This shaft carries a rover's leg below its steering joint and turns it. We need 6 a year. Measure everything from the output face, going up.

- Output face: a plate with a 35 mm recess, 3 deep, eight M4 screws reaching 8 mm in and three 3 x 10 dowels, half in each piece, all on a 24 mm circle. Any plate must fit any shaft, in one position only; its dowel holes are 3.03.
- Lip seal for a 35 mm shaft: 4.5 to 11.5.
- Tapered roller bearings, 30 mm bore: 12.5 to 24.5 and 50 to 62, back to back. The upper one is set by a 0.5 shim and a DIN 471 circlip.
- Encoder, 30 mm bore: 66 to 72.
- Gear cup, seated at 72: 10 mm pilot bore, six M5 on a 19 mm circle reaching 9 mm in, two 3 mm pins on 21.5, pressed 5.5 deep.

Peak torque is 45 N·m. A stalled wheel also pushes sideways with 308 N, 422 mm below the output face. The yard is gritty.

Bending governs. At the lower bearing the side push gives 308 x 0.44 = 135 N·m. A 30 mm journal with a 16 mm bore has a section modulus of about 2,440 mm³, so it sees 56 MPa.

Stainless 303 turns well and keeps the seal's track from rusting. Journals and collar are turned in one chucking, so they run true to each other. The lower journal is 30.02 for a pressed bearing ring; the upper is 29.98, so its ring slides while the shim sets the play.

The bore stops at 56. That leaves 16 mm of solid metal for the gear's M5 threads, whose drilled cores go 12.1 deep. At the other end the M4 cores stop at 11.9, inside the 35 mm collar, and do not weaken the journal.

The three dowel holes sit at 90°, 225° and 315°, so the plate goes on one way only. They are held within a 0.015 zone from the face and pilot, because plates are interchangeable. With 3.03 holes in the plate that alone is not enough: its holes have a 0.015 zone too, together 0.030, and a dowel left at m6, up to 3.008, would leave only 0.022, so the worst pair would bind by 0.008. The half of each dowel that stands out is therefore polished to g6, 2.992 to 2.998, before the other half is pressed in. That takes 0.01 off and leaves 0.032, so any plate fits any shaft. The pressed half stays m6 and keeps its grip.

The part in CadQuery (millimetres):

```python
"""Output shaft."""

from math import cos, radians, sin
import cadquery as cq

PITCH = {4: 0.7, 5: 0.8}
LEAD_IN = 0.5
SLIP = 0.04
PRESS = 0.02

# spindle
JOURNAL, BEARING_W, CLIP_D, COLLAR = 30, 12, 28.6, 35
BORE, PCD, SCREW, PIN, PIN_L = 16, 24, 4, 3, 10
# gear
BOSS_BORE, GEAR_SCREWS, GEAR_PCD, GEAR_PIN_PCD = 10, 6, 19, 21.5
SPLINE_PIN, SPLINE_PIN_SEAT = (3, 8), 5.5                # the splines' diamond pins, and how deep they are pressed

FRONT_BEARING_Z = 12.5
SHIM_T, CLIP_T, CLIP_GROOVE = 0.5, 1.5, 1.6
ENCODER_GAP, ENCODER_W = 4, 6
GAP = 25.5                                               # between the bearing cups

shoulder = FRONT_BEARING_Z + BEARING_W
rear_z = shoulder + GAP + BEARING_W
spline_z = rear_z + ENCODER_GAP + ENCODER_W
UP, DOWN = 1, -1


def ring(count, pcd, phase=0):
    turns = [radians(phase + 360 * k / count) for k in range(count)]
    return [(pcd / 2 * cos(a), pcd / 2 * sin(a)) for a in turns]


def holes(body, points, z, way, d, depth):
    """Blind holes that start at height z and run up or down into the body."""
    drills = cq.Workplane("XY", origin=(0, 0, z)).pushPoints(points).circle(d / 2).extrude(way * depth)
    return body.cut(drills)


def tapped(body, points, z, way, d, depth):
    """Blind thread, its core drilled two pitches deeper."""
    body = holes(body, points, z, way, d, depth)
    return holes(body, points, z, way, d - PITCH[d], depth + 2 * PITCH[d])


def reamed(body, points, z, way, d, depth):
    """Blind dowel hole, its pilot drilled 1 deeper."""
    body = holes(body, points, z, way, d, depth)
    return holes(body, points, z, way, d - 0.2, depth + 1)


# The front cone is pressed against the collar (m6); the rear one slides on (g6) and is set by the shim.
bore = BORE / 2
collar = (COLLAR - SLIP) / 2
tight = (JOURNAL + PRESS) / 2
easy = JOURNAL / 2 - 0.01
spigot = (BOSS_BORE - SLIP) / 2
high = rear_z + SHIM_T + CLIP_T
low = high - CLIP_GROOVE
end = spline_z + 2.5

shaft = (
    cq.Workplane("XZ")
    .polyline([
        (bore, LEAD_IN), (bore + LEAD_IN, 0),
        (collar - LEAD_IN, 0), (collar, LEAD_IN),
        (collar, FRONT_BEARING_Z - 0.3), (collar - 0.3, FRONT_BEARING_Z),
        (tight, FRONT_BEARING_Z), (tight, shoulder), (easy, shoulder + 2),
        (easy, low), (CLIP_D / 2, low), (CLIP_D / 2, high), (easy, high),
        (easy, spline_z - LEAD_IN), (easy - LEAD_IN, spline_z),
        (spigot, spline_z), (spigot, end - LEAD_IN), (spigot - LEAD_IN, end),
        (0, end), (0, spline_z - 16), (bore, spline_z - 16),
    ])
    .close()
    .revolve(360, (0, 0, 0), (0, 1, 0))
)

shaft = tapped(shaft, ring(8, PCD, 22.5), 0, UP, SCREW, 10.5)

# Three dowels between the screws, unevenly spaced, so that the driven piece goes on in one position only.
# Its dowels are m6 where they are pressed in, and polished to g6 where they stand out, for plates reamed 3.03.
gaps = ring(8, PCD, 90)
shaft = reamed(shaft, [gaps[0], gaps[3], gaps[5]], 0, UP, PIN, PIN_L / 2)

shaft = tapped(shaft, ring(GEAR_SCREWS, GEAR_PCD), spline_z, DOWN, 5, 10.5)
shaft = reamed(shaft, ring(2, GEAR_PIN_PCD, 180 / GEAR_SCREWS), spline_z, DOWN, SPLINE_PIN[0], SPLINE_PIN_SEAT)

result = shaft
```
